A cornea punch is packed with its cap standing over its base. Until the surgeon opens it, this part must keep the blade's edge off the base. Heights are from the base's top face.

- The base's top has an 18.2 mm dish and four hollow sides, 13.7 mm in radius and 9.4 mm from the axis.
- Without this part the cap would come down to 3.5 mm, where the edge touches the base. The edge must stay at least 1 mm clear.
- Four guide pins, 1.6 mm thick on a 17 mm square, hang 13.2 mm below the cap. They should still reach through their 8 mm deep guides.
- The blade, 7.8 mm across, hangs in the middle.
- A band pulls the cap down with about 2 N; a squeezed pack may add 50 N.
- It lifts off by hand, is gas sterilised, and 30,000 are needed yearly.

A plain ring fits the free space between the blade and the pins. The pins leave a circle 22.4 mm across, so the ring is 22 mm outside. With a 1.2 mm wall its bore is 19.6 mm, which clears the dish's mouth and stays far from the blade.

The height is 5 mm. It lifts the cap 1.5 mm above the point where the edge would touch, and 8.2 mm of each pin stays below the base's top, enough to reach through the guides. The pins in turn keep the ring from sliding out.

At the base's hollow sides the ring has no support. About 45 mm² of it still bears, so a 50 N squeeze gives 1.1 MPa. It is moulded in PA6, gated on the rim, and its slight taper lets it be stripped off the core.

The model, in FreeCAD:

```python
"""Spacer ring. Stands between block and cap until the punch is used, so that nothing touches the edge"""

from math import radians, tan
import FreeCAD as App
import Part
from FreeCAD import Vector

WALL, DRAFT = 1.2, 0.6
SPACER_D, SPACER_H = 22, 5  # fits between the four pins, and holds the edge 1.5 above the well
SLOPE = tan(radians(DRAFT))

radius = SPACER_D / 2
lean = SLOPE * SPACER_H

outer = Part.makeCone(radius, radius - lean, SPACER_H)
inner = Part.makeCone(radius - WALL, radius - WALL - lean, SPACER_H)

result = outer.cut(inner)
Part.show(result)
```
